- Holds a swivelling cuff under the wearer's right upper arm, beside a flat arm link.
- Datum: shoulder axis on the link's inner face; x along the arm, y up, z outward. Sizes in mm.
- Link: 4 thick, top edge at y = 34, bottom edge at about y = −22 or lower from x = 170 to 270; 5.5 holes at x = 199 and 225, y = 4.5 and 18.5.
- Cuff pin: 10 across with a 16 × 1.5 head below, in a flanged bush of 12 outside and 7 long, its 18 × 1 flange included. The bush's seat is at (224, −35, −89), its axis leaning 6° toward the shoulder.
- Cuff: a trough of 61 outer radius, 70 long, its axis 63 above the bush's seat; it must stop after 25° each way.
- Two moving rods pass outside the link at x = 251, y = 28 and 39, z = 14. A 30 wide strap round arm and link must not touch them.
- Must also mount up to 35 nearer the shoulder, in steps of 15 or less.
- Up to 135 N down on the pin. Rain. 10 a year.

One piece has to reach under the arm, stop the cuff and cover the rods. Printed PA12 allows that shape without tooling.

A rail 75 × 24 × 8 mm lies behind the link. It has 12 holes for M5 inserts at 13 mm pitch, so the same four screws also set it 13, 26 or 39 mm up the arm.

From the rail a yoke 22 mm wide reaches in under the arm. Near the pin it is 8 mm thick: 135 N × 20 mm on that section is 11.5 MPa. It deepens toward the link, and a three-cornered window lightens it. Its foot bears on the link down to y = −22. Set 39 mm up the arm, the pin lies 14 mm beyond the nearer pair of screws, which then takes nearly all the moment: 135 N × 89 mm puts up to about 208 N on the upper screw of that pair.

The bush sits in a 12 mm bore, with a recess 2 mm deep below it for the pin's head. Two hollow faces of 61 mm radius meet the cuff at 25° each way.

A hood 32 mm long with 3 mm walls arches over the rods and carries the strap.

The model, in CadQuery:

```python
"""Right cuff carrier. A rail behind the link, with a yoke that reaches in under the arm and a hood over the rods.
Here z counts from 19 mm inward of the link's inner face, which is therefore at LINK_Z; x and y are the brief's."""

from math import cos, radians, sin
import cadquery as cq

BUSH_T = 1
LINK_Z = 19
NOSE_LOW = -22
CUFF_X, CUFF_SEAT, CUFF_Z, CUFF_TILT, CUFF_SWING = 224, -35, -70, 6, 25
CUFF_R = 61
CUFF_L = 70
CUFF_AXIS = CUFF_R + 1
CUFF_BUSH_OD = 12
CUFF_BUSH_L = 7
CUFF_PIN_HEAD = 16
YOKE_W, YOKE_T, YOKE_FLAT, YOKE_KNEE = 22, 8, 20, (-8, -14)
YOKE_WINDOW = [(-30, -28), (6, 9), (-20, 9)]  # its corners
CUFF_COLUMNS, CUFF_ROWS = (199, 225), (4.5, 18.5)
CUFF_STEP, CUFF_STEPS, RAIL_T, RAIL_RIM = 13, 3, 8, 5  # further inserts set carrier, hood and strap 13, 26 or 39 up the arm
CUFF_INSERTS = [(x, y) for x in range(CUFF_COLUMNS[0], CUFF_COLUMNS[1] + CUFF_STEPS * CUFF_STEP + 1, CUFF_STEP) for y in CUFF_ROWS]
HOOD_X, HOOD_L, HOOD_LOW, HOOD_TOP, HOOD_OUT, HOOD_WALL, HOOD_R = 251, 32, 20, 50, LINK_Z + 21, 3, 6  # keeps the cuff strap off the rods


def polar(r, angle):
    return r * cos(radians(angle)), r * sin(radians(angle))


def rounded(x_plane, corners):
    """A closed profile across the arm at x_plane, from its corners (y, z, radius)."""
    profile = cq.Workplane("YZ", origin=(x_plane, 0, 0))
    for i, (x, y, r) in enumerate(corners):
        corner = cq.Vector(x, y)
        before, after = corners[i - 1], corners[(i + 1) % len(corners)]
        back, on = ((cq.Vector(p[0], p[1]) - corner).normalized() for p in (before, after))
        inward = (back + on) * (r / back.cross(on).Length)  # from the corner to the arc's centre
        start, end = corner + back * inward.dot(back), corner + on * inward.dot(on)
        profile = profile.lineTo(start.x, start.y) if i else profile.moveTo(start.x, start.y)
        if r:
            middle = corner + inward - inward.normalized() * r
            profile = profile.threePointArc((middle.x, middle.y), (end.x, end.y))
    return profile.close()


# on the yoke: x along the arm, z up the cuff's pin
CUFF = cq.Plane(origin=(CUFF_X, CUFF_SEAT, CUFF_Z), xDir=(*polar(1, CUFF_TILT), 0), normal=(*polar(1, CUFF_TILT + 90), 0))

rail, top, under = LINK_Z - RAIL_T, CUFF_ROWS[1] + RAIL_RIM, CUFF_SEAT - YOKE_T
(x0, y0), (x1, y1) = CUFF_INSERTS[0], CUFF_INSERTS[-1]

# the yoke
yoke = rounded(CUFF_X, [(under, CUFF_Z - YOKE_W / 2, 3), (CUFF_SEAT, CUFF_Z - YOKE_W / 2, 1), (CUFF_SEAT, CUFF_Z + YOKE_FLAT - 2, 10), (*YOKE_KNEE, 0), (top - 2, rail + 1, 0),
                        (top - 2, LINK_Z, 0), (NOSE_LOW, LINK_Z, 0), (under, CUFF_Z + YOKE_FLAT + 8, 60)]).val()
window = rounded(CUFF_X, [(y, z, 3) for y, z in YOKE_WINDOW]).val()
reach = cq.Vector(*polar(YOKE_W / 2, CUFF_TILT), 0)
carrier = cq.Workplane(obj=cq.Solid.extrudeLinear(yoke, [window], reach)).union(
    cq.Workplane(obj=cq.Solid.extrudeLinear(yoke, [window], reach * -1))
)
for swing in (-CUFF_SWING, CUFF_SWING):
    shell = (
        cq.Workplane(CUFF)
        .transformed(offset=(0, 0, BUSH_T + CUFF_AXIS), rotate=(0, 0, swing))
        .transformed(offset=(CUFF_L, 0, 0), rotate=(0, -90, 0))
        .circle(CUFF_R)
        .extrude(2 * CUFF_L)
    )
    carrier = carrier.cut(shell)  # the shell lands on these two faces

carrier = carrier.union(
    cq.Workplane("XY", origin=((x0 + x1) / 2, (y0 + y1) / 2, rail))
    .rect(x1 - x0 + 2 * RAIL_RIM, y1 - y0 + 2 * RAIL_RIM)
    .extrude(RAIL_T)
    .edges("|Z")
    .fillet(2)
)

# the hood
inner, roof = HOOD_OUT - HOOD_WALL, HOOD_TOP - HOOD_WALL
carrier = carrier.union(
    rounded(HOOD_X - HOOD_L / 2, [(top, rail + 2, 0), (HOOD_TOP, LINK_Z - HOOD_WALL, 3), (HOOD_TOP, HOOD_OUT, HOOD_R), (HOOD_LOW, HOOD_OUT, 1.4), (HOOD_LOW, inner, 1.4),
                                  (roof, inner, HOOD_R - HOOD_WALL), (roof, LINK_Z, 2), (top, LINK_Z, 0)])
    .extrude(HOOD_L)
)

carrier = carrier.cut(
    cq.Workplane("XY", origin=(0, 0, rail)).pushPoints(CUFF_INSERTS).circle(3).extrude(RAIL_T)  # for inserts M5
)

pin = cq.Workplane(CUFF).workplane(offset=-YOKE_T)
carrier = carrier.cut(pin.circle(CUFF_BUSH_OD / 2).extrude(YOKE_T + 1))
pin_head = cq.Workplane(CUFF).workplane(offset=-YOKE_T)
carrier = carrier.cut(pin_head.circle(CUFF_PIN_HEAD / 2 + 0.5).extrude(YOKE_T + BUSH_T - CUFF_BUSH_L))

result = carrier
```
